Dishes stand on this: the bottom of the robot's two lower trays. It comes to 400 a year.

Datum: middle of the underside. A rim of 3.04 mm aluminium strip surrounds it, 352 x 550 outside with corners of R30, standing 19 high from the level of the datum. Four aluminium brackets under the long sides, two near the rear edge and two ahead of the middle, by 212 on one tray and 126 on the other, carry the tray.

The load is 10 kg, usually spread over a serving tray or several plates. Sag should stay under 3 mm so that soup stays level. Spills must stay in the tray, and there should be no crevice that a cloth can't clean. It sits high on a robot that must not be top-heavy. Detergent daily.

Height on the robot argues for aluminium, and so do the rim and brackets, which are aluminium and can be welded to it. 5052 welds well and stands detergent under its paint.

The floor is a flat blank cut by laser, 345.8 x 543.8 mm with 26.9 mm corners. That leaves 0.05 mm to the rim all round, close enough for a tight weld with little filler and no crevice. It has no holes, so spills stay in.

The sheet is 1.9 mm thick. Taken as a plate held up along its edges, with 98 N spread over it, it sags by 0.0081 x 521 Pa x 0.346⁴ / 44 N m = 1.4 mm, half of what is allowed. The rim, with 49 N on each long side, sags about 0.5 mm more between its brackets, so the floor needs no ribs or folds of its own, which would only collect food.

CAD program (FreeCAD, mm):

```python
"""Tray floor."""

import FreeCAD as App
import Part
from FreeCAD import Vector

TRAY_T = 1.9
PLATE = 3.04
SEAM = 0.05  # root gap where a panel is welded in between others
TRAY_W = 352
TRAY_L = 550
TRAY_R = 30

inset = PLATE + SEAM
width = TRAY_W - 2 * inset
length = TRAY_L - 2 * inset
floor = Part.makeBox(width, length, TRAY_T, Vector(-width / 2, -length / 2, 0))
corners = [e for e in floor.Edges if e.BoundBox.ZLength > TRAY_T / 2]
floor = floor.makeFillet(TRAY_R - inset, corners)

result = floor
Part.show(result)
```
